Two head lamps and a pilot's camera need a common mount at the nose of a spraying drone. Datum: the lenses' front plane and the lamps' axis.

- Lamps: 25 mm diameter, 22 long, 41 mm either side of the middle
- Camera: 14 mm diameter, 22 long, in the middle
- Deck plate above: 2 mm thick, its underside 21 mm over the axis and its front edge 17 mm behind the datum. It has two 3.4 mm holes, 20 mm either side of the middle and 36 mm back.
- Leads leave rearward
- Only its own weight and the lamps', with engine vibration
- Sun, spray and washing
- 100 a year, so no money for a mould

At 100 a year without a mould, the housing is printed in PA12 powder, which also allows stepped bores and an open back in one piece.

Its front is a rounded slot shape, 136 x 52 mm, with a 5 mm edge radius. The body hangs under the deck, while its first 16.5 mm rise 5 mm higher, in front of the plate's edge, and cover it with a 0.5 mm gap.

Lamps and camera are glued into bores 0.3 mm over size and 22 mm deep. Each rests on a shoulder 3 mm thick, with a smaller hole through it for the lead. From there back a pocket of 92 x 30 mm is open to the rear for wiring.

Above the pocket 8 mm of material remains. Two 2.3 mm holes in it take 2.9 mm tapping screws from above, which bite 7.5 mm deep.

The model, in FreeCAD:

```python
"""Lamp housing."""

import FreeCAD as App
import Part
from FreeCAD import Vector

ARM_Z = 430
PLATE, FRAME_GAP = 2, 60
DECK_Z = ARM_Z + FRAME_GAP / 2 + PLATE
DECK_NOSE = [(54, -465), (131, -433)]
TAPPING_HOLE = 2.3
LAMP_FACE_Y, LAMP_Z, LAMP_BOX, LAMP_BOX_DEPTH, LAMP_X, LAMP_D, LAMP_L, LENS_D = -482, 439, (136, 52), 42, 41, 25, 22, 14
LAMP_SCREWS = [(-20, -446), (20, -446)]


def bore(point, diameter, depth, direction=Vector(0, 0, -1)):
    return Part.makeCylinder(diameter / 2, depth, point, direction)


def slot(length, width):
    r = width / 2
    x = length / 2 - r
    return Part.Face(Part.Wire([
        Part.LineSegment(Vector(-x, -r, 0), Vector(x, -r, 0)).toShape(),
        Part.Arc(Vector(x, -r, 0), Vector(x + r, 0, 0), Vector(x, r, 0)).toShape(),
        Part.LineSegment(Vector(x, r, 0), Vector(-x, r, 0)).toShape(),
        Part.Arc(Vector(-x, r, 0), Vector(-x - r, 0, 0), Vector(-x, -r, 0)).toShape(),
    ]))


def make_lamp_housing():
    """z points ahead, y up."""
    under_deck = DECK_Z - PLATE - LAMP_Z
    housing = slot(*LAMP_BOX).extrude(Vector(0, 0, -LAMP_BOX_DEPTH))
    front_edges = [e for e in housing.Edges if e.CenterOfMass.z > -0.01]
    housing = housing.makeFillet(5, front_edges)

    deck_z = LAMP_FACE_Y - DECK_NOSE[0][1] + 0.5
    housing = housing.cut(Part.makeBox(LAMP_BOX[0], 20, LAMP_BOX_DEPTH,
                                       Vector(-LAMP_BOX[0] / 2, under_deck, deck_z - LAMP_BOX_DEPTH)))
    for x in (LAMP_X, -LAMP_X):
        housing = housing.cut(bore(Vector(x, 0, 0), LAMP_D + 0.3, LAMP_L))
        housing = housing.cut(bore(Vector(x, 0, 0), LAMP_D - 5, LAMP_BOX_DEPTH))
    housing = housing.cut(bore(Vector(0, 0, 0), LENS_D + 0.3, LAMP_L))
    housing = housing.cut(bore(Vector(0, 0, 0), LENS_D - 4, LAMP_BOX_DEPTH))
    # open at the back
    housing = housing.cut(Part.makeBox(92, 30, LAMP_BOX_DEPTH,
                                       Vector(-46, -2 - 15, -LAMP_L - 3 - LAMP_BOX_DEPTH)))
    for x, y in LAMP_SCREWS:
        housing = housing.cut(bore(Vector(x, under_deck, LAMP_FACE_Y - y), TAPPING_HOLE, 10, Vector(0, -1, 0)))
    return housing.removeSplitter()


result = make_lamp_housing()
Part.show(result)
```
